A lever that presses a breathing bag swings on this pin, up to 30 times a minute. The pin crosses two upright cheeks, each 6 mm thick, with 48.4 mm between their inner faces. The front cheek has an 8 mm bore right through. The rear cheek has an 8 mm bore 3.5 mm deep from inside, then a 5.5 mm hole to the outside.

Between them the lever runs on two oil-soaked bronze bushes, 8 mm bore and 12 mm long, each starting 0.2 mm from a cheek. They pull the pin upward with 307 N together, or about 690 N if the drive stalls at the controller's current limit. Should that limit fail, a stall pulls with about 1130 N until a fuse trips. The pin must not turn or wander, and must come out toward the front for repair. 25 are needed a year, for indoor use.

The bushes sit close to the cheeks, so bending is mild: even with the current limit failed, half of 1130 N on a 9.2 mm arm gives about 103 MPa in an 8 mm pin, and C45 yields above 300 MPa. Wear decides the material. I turn the pin from C45 steel, harden the running surface, grind it to 7.97 mm and blacken it against rust.

The rear cheek's stepped hole gives me the fixing. The pin's shoulder seats at the bottom of the 8 mm bore, and an M5 stud 11 mm long passes through to a washer and locknut. That clamps the pin to one cheek only, so the gap between the cheeks is not squeezed and the lever stays free.

While the nut is tightened, a 4 mm hexagon socket in the front end holds the pin. The 8 mm part is 102.9 mm long and stands 45 mm out of the front cheek.

CAD program (build123d, mm):

```python
"""Pivot pin. Its shoulder, at z = 0, is drawn into the rear cheek by a locknut, while a key holds its front end."""

from build123d import *

UP = (Align.CENTER, Align.CENTER, Align.MIN)
DOWN = (Align.CENTER, Align.CENTER, Align.MAX)
PIVOT_D = 8
PIVOT_OUT = 45  # the pin stands out in front
PIVOT_PLAY, PIVOT_SEAT, PIVOT_STUD, PIVOT_CHAMFER = 0.03, 3.5, (5, 11), 0.6
PIVOT_KEY, PIVOT_KEY_PILOT = (4, 4.5), (4.1, 6)  # hexagon socket and its pilot hole: size, depth
CHEEK_T = 6
ROCKER_W = 44
PIVOT_FLANGE = (16, 2)
END_PLAY = 0.2
CHEEK_GAP = ROCKER_W + 2 * (PIVOT_FLANGE[1] + END_PLAY)
PIVOT_GRIP = PIVOT_SEAT + CHEEK_GAP + CHEEK_T
PIVOT_L = PIVOT_GRIP + PIVOT_OUT
PIVOT_RELIEF = (3.8, 2)  # diameter and width of the thread's run-out

with BuildPart() as pin:
    Cylinder((PIVOT_D - PIVOT_PLAY) / 2, PIVOT_L, align=UP)
    with Locations((0, 0, -PIVOT_RELIEF[1])):
        Cylinder(PIVOT_STUD[0] / 2, PIVOT_STUD[1] - PIVOT_RELIEF[1], align=DOWN)
    chamfer(pin.edges().group_by(Axis.Z)[0] + pin.edges().group_by(Axis.Z)[-1], PIVOT_CHAMFER)
    Cylinder(PIVOT_RELIEF[0] / 2, PIVOT_RELIEF[1], align=DOWN)
    with Locations((0, 0, PIVOT_L)):
        Hole(PIVOT_KEY_PILOT[0] / 2, PIVOT_KEY_PILOT[1])
    with BuildSketch(Plane.XY.offset(PIVOT_L)):
        RegularPolygon(PIVOT_KEY[0] / 2, 6, major_radius=False)
    extrude(amount=-PIVOT_KEY[1], mode=Mode.SUBTRACT)

result = pin.part
```
